Design the seat between a drone's motor and its arm. The arm is an aluminium tube, 30 mm wide and 38 mm high, with 4 mm bevels along its edges and a top wall of only 1.3 mm. Origin: the motor's axis on the tube's top face, x outboard. The tube ends at x 19, where an end cap begins. A threaded block inside the tube takes M3 screws from both sides, at x ±13 and 8 mm below the top face. The motor's base is 47 mm across, with M4 threads 5.5 mm deep at x ±13, y ±7.5. Peak loads are 84 N upward and 2.8 N m of twist. The motor must come off without disturbing the tube. 240 a year, used outdoors.

A bevelled tube gives the motor only a narrow flat, and its thin top wall should not carry screws. A saddle spreads the load: a 4 mm deck on top and a 2 mm cheek down each flank. The cheeks are 30.2 mm apart, a 0.1 mm slip fit a side, and reach 15 mm down, so the side screws pass through them. Each of the four screws then sees about 21 N of lift.

The motor's screws come from underneath, where the deck lies on the tube. They are therefore countersunk, and M4 × 8 screws leave 4 mm of thread in the motor's base. To free them, the four side screws come out and the saddle lifts off with its motor.

The saddle is milled from 6061 and is 38 mm long, flush with the tube's end. An 18 mm bore in the deck and an 11 mm hole in each cheek take out weight.

The model, in CadQuery:

```python
"""Motor mount. A saddle; z = 0 lies on the tube."""

import cadquery as cq

CLEAR3 = 3.4
CLEAR4 = 4.5
SLIP_GAP = 0.1
ARM_W = 30
ARM_H = 38
MOUNT_L, MOUNT_DECK, MOUNT_CHEEK, MOUNT_DROP, MOUNT_WINDOW, MOUNT_BORE = 38, 4, 2, 15, 11, 18
MOUNT_SCREW_X, MOUNT_SCREW_Z, MOUNT_CORNER, MOUNT_SINK = 13, 11, 5, 9.2
MOUNT_W = ARM_W + 2 * (SLIP_GAP + MOUNT_CHEEK)
MOTOR_SCREWS = tuple((x, y) for x in (-13, 13) for y in (-7.5, 7.5))  # four M4 on a 30 mm circle

screw_z = MOUNT_SCREW_Z - ARM_H / 2
channel = cq.Workplane("XY").rect(MOUNT_L, MOUNT_W - 2 * MOUNT_CHEEK).extrude(-MOUNT_DROP)
side_holes = (
    cq.Workplane("XZ")
    .moveTo(0, -MOUNT_DROP / 2)
    .circle(MOUNT_WINDOW / 2)
    .pushPoints([(-MOUNT_SCREW_X, screw_z), (MOUNT_SCREW_X, screw_z)])
    .circle(CLEAR3 / 2)
    .extrude(MOUNT_W, both=True)
)
underside = cq.Workplane(cq.Plane(origin=(0, 0, 0), xDir=(1, 0, 0), normal=(0, 0, -1)))

mount = (
    cq.Workplane("XY", origin=(0, 0, -MOUNT_DROP))
    .box(MOUNT_L, MOUNT_W, MOUNT_DROP + MOUNT_DECK, centered=(True, True, False))
    .edges("|Y and <Z")
    .fillet(MOUNT_CORNER)
    .cut(channel)
    .cut(side_holes)
    .copyWorkplane(underside)
    .hole(MOUNT_BORE)
    .copyWorkplane(underside)
    .pushPoints(MOTOR_SCREWS)
    .cskHole(CLEAR4, MOUNT_SINK, 90)
)

result = mount
```
